Ten times a year a leg brace needs the bar that joins its outer knee pivot to the thigh shell and the hip plate. Take the knee axis at the leg's middle as datum. The pivot's 12 mm barrel stands on the bar's outer face, 74 mm out, drawn down by an M8 screw with an 8.5 mm pilot that must lie flush toward the leg, whose skin is 62.5 mm out. The shell's outside starts 66 mm out and leans out 3°. Along a line leaning 8° forward come nuts with 7 mm sleeves at 87, 124, 174, 211 and 261 mm up, then the plate's 5 mm dowels at 276 and 319 and M5 bolts at 288 and 331, flush inside. The knee's lug, 44° wide and reaching inward to 10.4 mm radius, enters the bar's outer face by 4.5 mm; it must stop at 0° and 100° under 15 N m. At straight its middle points 4.5° behind downward. Bending near the top nut reaches 43 N m fore and aft and 10 N m sideways.

The bar must be stiff fore and aft yet thin beside the leg, so I make it 25 mm wide and 5 mm thick. At the top 7.2 mm nut hole, 43 N m gives 85 MPa and 10 N m sideways gives 135 MPa. Their sum of 220 MPa calls for 7075-T6 rather than a softer aluminium.

It is cut flat by water jet, because a laser leaves fine cracks in the edges of 7075, then bent 3° at 57 mm up. Below the bend it stands parallel to the leg's middle plane, so the pivot is square, and its inner face clears the skin by 6.5 mm at the axis.

The head is 28 mm across. A notch cut through it from 8.6 mm radius lets the lug swing 100° and meets it on flat flanks. With 15 N m at about 12 mm radius, 1,230 N on 16 mm² is 76 MPa.

The holes for the pivot screw and the splice bolts are countersunk from the leg side. The pivot screw's hole is reamed to 8.5 mm H7, to locate its f7 pilot. The dowel holes are reamed together with the plate, because the dowels carry the splice moment.

The model, in CadQuery:

```python
"""Outer upright."""

import math
import cadquery as cq


def sin(degrees):
    return math.sin(math.radians(degrees))


def cos(degrees):
    return math.cos(math.radians(degrees))


def tan(degrees):
    return math.tan(math.radians(degrees))


KNEE_RANGE = (0, 100)
WALL = 3.5  # forming leaves it uneven, 2.1 at the thinnest; it is drawn even
THIGH_HALF = 62.5  # the leg's half width at the knee
THIGH_TAPER = 3
OUTER_LEAN = 8  # the outer upright leans forward
BAR_W, BAR_T, BAR_BEND_R = 25, 5, 25
BAR_Y = THIGH_HALF + 6.5  # inner face at the knee: nothing stands nearer to the skin
BAR_TOP = 334  # centre of the round upper end
SCREW_PITCH = 87
BAR_SCREWS_Z = [SCREW_PITCH * n for n in (1, 2, 3)]
PLATE_BOLTS_Z = (288, 331)  # two bolts clamp the plate to the upright, metal on metal
DOWELS_Z, DOWEL_D = (276, 319), 5  # ISO 2338 m6, in holes reamed through both; they carry the hip's moment
M5_CLEAR = 5.5
M5_SINK = 11.2
PIN_SINK = 14
PILOT_D = 8.5
EYE_D = 28
LUG_HALF = 22
NOTCH_R, NOTCH_CORNER = 8.6, 1.7
ROD_LEAN = 4.5
POST_M5_HOLE = 7.2
STRAPS = {  # z is the height of the strap's nut; the other figures shape the straps and aren't used here
    "Upper": dict(z=211, bar=(53, -76.5), slant=18, inner=(68, -60), outer=(64, 69)),
    "Lower": dict(z=124, bar=(38, -75), slant=12, inner=(63, -57), outer=(52, 62))}
SKIN_Y = THIGH_HALF + WALL / cos(THIGH_TAPER)  # the thigh shell's outside, carried on to the knee


def thigh_seats(heights):
    """Places on the upright's middle line, in the plane of the thigh shell's outside."""
    return [(z * tan(OUTER_LEAN), z / cos(THIGH_TAPER)) for z in heights]


KNEE_BEND_Z = (BAR_Y - SKIN_Y) / tan(THIGH_TAPER)
NOTCH_ENDS = (ROD_LEAN + KNEE_RANGE[0] - LUG_HALF, ROD_LEAN + KNEE_RANGE[1] + LUG_HALF)  # from downward to backward


def on_bend(radius, angle):
    """A point (y, z) on the bar's bend, that many degrees up from its start."""
    y = BAR_Y + BAR_T + BAR_BEND_R
    z = KNEE_BEND_Z - (BAR_T + BAR_BEND_R) * tan(THIGH_TAPER / 2)
    return (y - radius * cos(angle), z + radius * sin(angle))


def cranked():
    """A wide strip of bar stock with one bend."""
    top_y = SKIN_Y + 360 * tan(THIGH_TAPER)
    inner_r = BAR_BEND_R + BAR_T
    return (
        cq.Workplane("YZ")
        .moveTo(BAR_Y, -20)
        .lineTo(*on_bend(inner_r, 0))
        .threePointArc(on_bend(inner_r, THIGH_TAPER / 2), on_bend(inner_r, THIGH_TAPER))
        .lineTo(top_y, 360)
        .lineTo(top_y + BAR_T / cos(THIGH_TAPER), 360)
        .lineTo(*on_bend(BAR_BEND_R, THIGH_TAPER))
        .threePointArc(on_bend(BAR_BEND_R, THIGH_TAPER / 2), on_bend(BAR_BEND_R, 0))
        .lineTo(BAR_Y + BAR_T, -20)
        .close()
        .extrude(80, both=True)
    )


def notch():
    """The room in which the knee's lug swings."""
    first, last = NOTCH_ENDS
    corners = [(-EYE_D * sin(a), -EYE_D * cos(a)) for a in (last, (first + last) / 2, first)]
    return (
        cq.Sketch()
        .polygon([(0, 0), *corners, (0, 0)])
        .circle(NOTCH_R, mode="s")
        .vertices(cq.selectors.BoxSelector((-NOTCH_R, -NOTCH_R, -1), (NOTCH_R, NOTCH_R, 1)))
        .fillet(NOTCH_CORNER)
    )


def upright_outline():
    """The upright's shape seen from the side, as a block across the bar."""
    slot = (
        cq.Workplane("XZ")
        .center(BAR_TOP * tan(OUTER_LEAN) / 2, BAR_TOP / 2)
        .slot2D(BAR_TOP / cos(OUTER_LEAN) + BAR_W, BAR_W, 90 - OUTER_LEAN)
        .extrude(-100)
    )
    eye = cq.Workplane("XZ").circle(EYE_D / 2).extrude(-100)
    room = cq.Workplane("XZ").placeSketch(notch()).extrude(100, both=True)
    return slot.union(eye).cut(room)


# the bar's inner faces, with normals toward the leg
knee_face = cq.Workplane("XZ", origin=(0, BAR_Y, 0))
thigh_face = cq.Workplane(
    cq.Plane(origin=(0, SKIN_Y, 0), xDir=(1, 0, 0), normal=(0, -cos(THIGH_TAPER), sin(THIGH_TAPER)))
)

bar = (
    cranked()
    .intersect(upright_outline())
    .copyWorkplane(thigh_face)
    .pushPoints(thigh_seats(BAR_SCREWS_Z + [strap["z"] for strap in STRAPS.values()]))
    .hole(POST_M5_HOLE)
    .copyWorkplane(knee_face)
    .pushPoints([(0, 0)])
    .cskHole(PILOT_D, PIN_SINK, 90)
    .copyWorkplane(thigh_face)
    .pushPoints(thigh_seats(PLATE_BOLTS_Z))
    .cskHole(M5_CLEAR, M5_SINK, 90)
    .copyWorkplane(thigh_face)
    .pushPoints(thigh_seats(DOWELS_Z))
    .hole(DOWEL_D)
)

result = bar
```
